Left side of a small twin-belt conveyor that rides up and down between two columns. x runs toward the outlet, y from the centreline, z from the pulley axes.
- Totes 400 wide slide past, undersides at z 26.5, between faces at y ±204. They enter at x 306, up to 10 aside.
- Column face at y 249.
- Cross bars end at y 204: M8 at x −175, −58, 58, 146, z 0. The middle two carry the conveyor.
- Bearing block: four M4 at x −250 ±15, z ±15.
- Belt tensioner: a slide 22 high, x 202 to 299, moving 6 forward and 36 back.
- Light barrier looking across at x −264, above the belts: two M3, 25.4 apart.
- Cable way, 7 clear, at x −28, z 11.5.
- Worst load: 245 N down at x 285.
- 40 a year.

Totes rub along this part all day and would strip any paint, so it is bare 304 stainless, 1.9 mm, laser-cut and folded in one piece.

The web stands from z −29 to 25. Above it the sheet leans outward, 30° from the horizontal, as the tote guide, and ends 4 mm short of the column. A small lip below, bent out at 45°, stiffens the lower edge. Over the last 45 mm the guide is cut back by up to 12 mm, so with the normal 4 mm of play a tote may enter 16 mm aside.

The tensioner's slot, 22.4 high, is the weak place. At its rear end, x 166, the load makes 245 × 119 = 29,000 N mm. Half of it pulls and presses the strips above and below the slot, whose middles lie 38.2 mm apart: 14,600 / 38.2 = 382 N, or 11 MPa in the lower one. The other half bends the strips. The lower, 17.8 mm high against 13.8, is the stiffer and takes 68% of that: 9,900 N mm on 100 mm³, or 99 MPa. Together it sees 110 MPa, about half of the 210 MPa at which 304 yields, with lip and guide not counted.

The light barrier looks through a 30 × 11 mm window in the guide. A second window sits near the nose. The cable hole is 10 mm, for a grommet.

CAD program (build123d, mm):

```python
"""Left frame."""

import math
from functools import cache
from build123d import *

SHEET = 1.9
CLEAR = {3: 3.4, 4: 4.5, 5: 5.5, 6: 6.6, 8: 9}  # ISO 273
EDGE_BREAK = 0.3  # of the large sheets' open edges, by brushing
WEB_Y = 204
WEB_Z = (-29, 25)
FRAME_X, LIP_END, FRAME_NOSE, FLARE_TIP = (-271, 306), 293, 316, (-290, 298)
FLARE, FLARE_ANGLE, FRAME_LIP = 46, 30, 10
FUNNEL = (45, 12)  # the guides open toward the nose, for a tote that arrives aside
TOTE_STOP_X = -274
SEATED_X, SEATED_DOWN = TOTE_STOP_X + 10, 5  # the light barrier sees a tote only within 10 of its stop; it sits lower on the guide than the window near the nose
SENSOR_X, SENSOR_HOLES, SENSOR_SCREW_AT, WINDOW_AT, WINDOW = (-204, 279), 25.4, 41, 31, (30, 11)
DRIVE_X = -250
CROSS_X = (-175, -58, 58, 146)
SHAFT_D = 12
BLOCK_SCREW = 15
SLIDER_H = 22
TENSION_SLOT = (166, 305)
WIRE_X = 28
WIRE_Z = 11.5
WIRE_HOLE = 10
MOTOR_WIRE_X = -88
MOTOR_WIRE_HOLE = 12
X, Y, Z = Vector(1, 0, 0), Vector(0, 1, 0), Vector(0, 0, 1)
LOW = (Align.CENTER, Align.CENTER, Align.MIN)
CUT = Mode.SUBTRACT
SIDES = (-1, 1)


def facing(point, way, across=None):
    """The place at point whose z points along way."""
    return Plane(origin=point, x_dir=across, z_dir=way).location


def block(x, y, z, mode=Mode.ADD):
    """A box between limits; a single number stands for -n to n."""
    spans = [sorted(s) if isinstance(s, tuple) else (-s, s) for s in (x, y, z)]
    with Locations(tuple((a + b) / 2 for a, b in spans)):
        Box(*(b - a for a, b in spans), mode=mode)


def pegs(points, way, d, length, mode=Mode.ADD):
    with Locations(*[facing(p, way) for p in points]):
        Cylinder(d / 2, length, align=LOW, mode=mode)


def drill(points, way, d, depth):
    pegs(points, way, d, depth, CUT)


def cut_edges(part, t):
    """The edges along a sheet's outline and windows, on both of its sides."""
    normals = {}
    for face in part.faces():
        for edge in face.edges():
            normals.setdefault(edge, []).append(face.normal_at(edge @ 0.5))
    return ShapeList(edge for edge, (a, *others) in normals.items() if others and a.dot(others[0]) < 0.5 and not edge.is_closed and abs(edge.length - t) > 0.01)


def corners(x, y):
    return [(a * x, b * y) for a in SIDES for b in SIDES]


def outline(points, radii=0):
    """A closed outline; radii: one for all corners, or one for each."""
    area = sum(a[0] * b[1] - b[0] * a[1] for a, b in zip(points, points[1:] + points[:1]))
    with BuildSketch() as face:
        Polygon(*(points if area > 0 else points[::-1]), align=None)
        for point, r in zip(points, radii if isinstance(radii, list) else [radii] * len(points)):
            if r:
                fillet(face.vertices().sort_by_distance(point)[0], r)
    return face.sketch


def folded(points, t):
    """The section of a bent sheet; the metal lies to the left of the line through points."""
    line = [Vector(p) for p in points]
    ways = [(b - a).normalized() for a, b in zip(line, line[1:])]
    pairs = list(zip(ways[:1] + ways, ways + ways[-1:]))
    other = [p + Z.cross(a + b) * (t / (1 + a.dot(b))) for p, (a, b) in zip(line, pairs)]
    near = [0] + [2 * t if a.cross(b).Z > 0 else t for a, b in pairs[1:-1]] + [0]
    far = [r and 3 * t - r for r in near]
    return outline([(p.X, p.Y) for p in line + other[::-1]], near + far[::-1])


def window(x, y, r):
    (x0, x1), (y0, y1) = [s if isinstance(s, tuple) else (-s, s) for s in (x, y)]
    return outline([(x0, y0), (x1, y0), (x1, y1), (x0, y1)], r)


def upright(y):
    """The plane at y whose sketch coordinates are x and z; extrude along Y from it."""
    return Plane.XZ.offset(-y)


FLARE_WAY = Vector(0, math.cos(math.radians(FLARE_ANGLE)), math.sin(math.radians(FLARE_ANGLE)))
FLARE_TOP = Plane((0, WEB_Y, WEB_Z[1]), X, X.cross(FLARE_WAY))


def side_frame(motor, brushed):
    """The left frame: web, lower lip and flared tote guide."""
    tip = Vector(0, WEB_Y, WEB_Z[1]) + FLARE_WAY * FLARE
    bend = 2 * SHEET * math.tan(math.radians(45 - FLARE_ANGLE / 2))
    low, high, throat = WEB_Z[0] + 2 * SHEET * math.tan(math.pi / 8), WEB_Z[1] - bend, FRAME_X[1] - FUNNEL[0]
    with BuildPart() as frame:
        section = folded([(tip.Y, tip.Z), (WEB_Y, WEB_Z[1]), (WEB_Y, WEB_Z[0]), (WEB_Y + FRAME_LIP, WEB_Z[0] - FRAME_LIP)], SHEET)
        extrude(Plane.YZ.offset(FRAME_X[0]) * section, FRAME_X[1] - FRAME_X[0])
        block((LIP_END, FRAME_NOSE), 2 * WEB_Y, (2 * WEB_Z[0], high), CUT)
        block((throat, FRAME_NOSE), 2 * WEB_Y, (high, 2 * tip.Z), CUT)
        extrude(FLARE_TOP * outline([(throat, bend), (FRAME_X[1], bend + FUNNEL[1] / FLARE_WAY.Y), (FRAME_X[1], FLARE / 2), (FLARE_TIP[1], FLARE), (throat, FLARE)], [0, 2, 0, 3, 0]), -SHEET)
        with BuildPart() as nose:
            with BuildSketch(upright(WEB_Y)):
                with BuildLine():
                    ThreePointArc((LIP_END, low), (FRAME_NOSE, -2), (FRAME_X[1], high))
                    Polyline((FRAME_X[1], high), (LIP_END, high), (LIP_END, low))
                make_face()
            extrude(amount=SHEET, dir=Y)
            if brushed:
                chamfer(nose.edges().filter_by(GeomType.CIRCLE), EDGE_BREAK)
        extrude(FLARE_TOP * outline([(FRAME_X[0], 9), (FRAME_X[0], FLARE), (FLARE_TIP[0] + 18, FLARE), (FLARE_TIP[0], FLARE - 12), (FLARE_TIP[0], 4)], [0, 0, 0, 3, 3]), -SHEET)
        for x, down in ((SENSOR_X[0], 0) if motor else (SEATED_X, SEATED_DOWN), (SENSOR_X[1], 0)):
            extrude(FLARE_TOP * Pos(x, WINDOW_AT - down) * window(WINDOW[0] / 2, WINDOW[1] / 2, 2), -SHEET, mode=CUT)
            drill([FLARE_TOP.from_local_coords((x + a * SENSOR_HOLES / 2, SENSOR_SCREW_AT - down)) for a in SIDES], -FLARE_TOP.z_dir, CLEAR[3], SHEET)
        r = SLIDER_H / 2 + 0.2
        extrude(upright(WEB_Y) * outline([(TENSION_SLOT[0], -r), (TENSION_SLOT[1], -r), (TENSION_SLOT[1], r), (TENSION_SLOT[0], r)], [1, r - 0.2, r - 0.2, 1]), SHEET, Y, mode=CUT)
        drill([(x, WEB_Y, 0) for x in CROSS_X], Y, CLEAR[8], SHEET)
        drill([(DRIVE_X + x, WEB_Y, z) for x, z in corners(BLOCK_SCREW, BLOCK_SCREW)], Y, CLEAR[4], SHEET)
        drill([(-WIRE_X, WEB_Y, WIRE_Z)], Y, WIRE_HOLE, SHEET)
        if motor:
            drill([(WIRE_X, WEB_Y, WIRE_Z)], Y, WIRE_HOLE, SHEET)
            drill([(DRIVE_X, WEB_Y, 0)], Y, SHAFT_D + 6, SHEET)
            drill([(MOTOR_WIRE_X, WEB_Y, 0)], Y, MOTOR_WIRE_HOLE, SHEET)
        if brushed:  # the bends' front ends are brushed too, but drawn square
            chamfer([e for e in cut_edges(frame.part, SHEET) if round(e.center().X, 1) not in (throat, LIP_END)], EDGE_BREAK)
    return frame.part


@cache
def make_left_frame(brushed=True):
    return side_frame(False, brushed)


result = make_left_frame()
```
